- Carries one motor of a small quadcopter out from the body. It is a crash spare, changed at the field; one design should fit all four corners. 1,600 a year.
- Datum: the motor's axis, with distances inboard along the arm's centre line.
- Motor on top: base within a 22 mm circle, a 14 mm hub with a 6 mm lobe round each screw; four M3 screws from below on a 16 mm circle, at 45 degrees to the arm. A key must reach a 3.8 mm screw head on the axis.
- Body: plates 6 mm apart grip the arm above and below from 75 mm inboard, with M3 clamp screws at 81.5 and 101 mm.
- Neighbouring arm: a mirror image across an upright plane that crosses the centre line at 110.1 mm, at 45 degrees.
- A wire cover 8.8 mm wide lies on top from 25.5 to 68.5 mm.
- A soft foot sits under the head; its pocket follows the head's outline with 0.1 mm of play.
- Loads: 14 N thrust; in a hard landing 190 N upward, 11 mm outboard of the axis.
- The workshop has no carbon-fibre sheet.

The arm is a flat profile of 6 mm carbon-fibre epoxy sheet, bought in ready cut because the workshop has none. Being flat and the same through its thickness, it can be turned over to serve the opposite hand.

It is 12.4 mm wide in the clamp and tapers to 10.4 mm near the motor, still wider than the wire cover. The outer clamp screw has a closed hole, and the inner one a slot open to the root. So the arm pulls out with one screw removed and the other loosened. The root widens on one side to butt against the next arm.

The head is 20.4 mm wide, enough for the motor's base, whose lobes measure 17.3 mm across the arm. Its triangular eye passes a 4.6 mm circle, so the key and screw head have room.

At the outer clamp hole, thrust gives 14 × 81.5 / 55.2 = 21 MPa. The hard landing gives about 320 MPa, two to three times the 100 to 150 MPa that phenolic stands, so a phenolic arm would break there. The carbon-fibre sheet is ordered with a bending strength of at least 600 MPa along the arm: 600 / 320 leaves a factor of 1.9. The sheet is strongest along its fibres, so each arm is cut with one fibre direction along its centre line.

The model, in build123d:

```python
"""Arm. One arm for all corners: two are turned over. Front and rear arms butt on a mitre.

The origin is on the motor's axis, at mid-thickness. X points outboard, so distances inboard are negative.
MOTOR_X, MOTOR_Y, WAIST_X and WAIST_Y are measured from the craft's middle instead.
"""

import math
from build123d import *

DIAGONAL = 232
MOTOR_X = 86
MOTOR_Y = math.sqrt((DIAGONAL / 2) ** 2 - MOTOR_X**2)
ARM_ANGLE = 45
ARM_T = 6  # carbon-fibre epoxy sheet, at least 600 MPa in bending along X, with fibres that way
CORNERS = {"front left": (1, -1), "front right": (-1, -1), "rear right": (-1, 1), "rear left": (1, 1)}
M3_CLEAR = 3.2
PLATE_R = 1.5
ARM_ROOT_W, ARM_NECK_W = 12.4, 10.4
ARM_SCREWS_U = (-81.5, -101)  # one hole and one open slot
TAB_U = -75
WAIST_X = 22.4
ARM_NECK_U = -18
ARM_HEAD = [(-12, 6.2), (-7, 10.2), (7.6, 10.2), (14, -3.4), (8, -10.2), (-7, -10.2), (-12, -6.2)]
ARM_EYE_R = 4.6
MOTOR_PCD = 16  # 16 x 16 motor pattern: four M3, opposite holes 16 apart


def outline(plane, points, radius=0):
    """A polygon on a plane, with all corners rounded if a radius is given."""
    with BuildSketch(plane) as sketch:
        with BuildLine():
            Polyline(*points, close=True)
        make_face()
        if radius:
            fillet(sketch.vertices(), radius)
    return sketch.sketch


def plan(points, z=0, radius=0):
    """(X, Y) at height z; extrudes toward +Z."""
    return outline(Plane.XY.offset(z), points, radius)


def on_arm(u, v, sx=1, sy=1):
    """X, Y of a point given along and across the arm in that corner."""
    c, s = math.cos(math.radians(ARM_ANGLE)), math.sin(math.radians(ARM_ANGLE))
    return sx * (MOTOR_X + u * c - v * s), sy * (MOTOR_Y + u * s + v * c)


def to_arm(x, y):
    c, s = math.cos(math.radians(ARM_ANGLE)), math.sin(math.radians(ARM_ANGLE))
    return (x - MOTOR_X) * c + (y - MOTOR_Y) * s, (y - MOTOR_Y) * c - (x - MOTOR_X) * s


WAIST_Y = on_arm(0, -ARM_ROOT_W / 2)[1] - (on_arm(0, -ARM_ROOT_W / 2)[0] - WAIST_X) * math.tan(math.radians(ARM_ANGLE))
MOTOR_SCREWS = [(sx * MOTOR_PCD / math.sqrt(8), sy * MOTOR_PCD / math.sqrt(8)) for sx, sy in CORNERS.values()]

mitre, waist = to_arm(WAIST_X, 0.05), to_arm(WAIST_X, WAIST_Y)
root_u = sum(mitre)
slot_l = ARM_SCREWS_U[1] - root_u + M3_CLEAR
edge = [(root_u, 0), (root_u, ARM_ROOT_W / 2), (TAB_U, ARM_ROOT_W / 2), (ARM_NECK_U, ARM_NECK_W / 2), *ARM_HEAD, (ARM_NECK_U, -ARM_NECK_W / 2),
        (TAB_U, -ARM_ROOT_W / 2), waist, mitre]
with BuildPart() as arm:
    with BuildSketch() as blank:
        add(plan(edge))
        with Locations((ARM_SCREWS_U[1] - slot_l / 2, 0)):
            SlotCenterToCenter(slot_l, M3_CLEAR, mode=Mode.SUBTRACT)
        fillet(blank.vertices().filter_by(lambda p: p.X > TAB_U + 1 or abs(p.Y) > M3_CLEAR and p.X < TAB_U - 1), PLATE_R)
    extrude(amount=ARM_T / 2, both=True)
    with BuildSketch() as eye:
        RegularPolygon(ARM_EYE_R, 3, rotation=180)
        fillet(eye.vertices(), PLATE_R)
    extrude(amount=ARM_T / 2, both=True, mode=Mode.SUBTRACT)
    with Locations(*MOTOR_SCREWS, (ARM_SCREWS_U[0], 0)):
        Hole(M3_CLEAR / 2)

result = arm.part
```
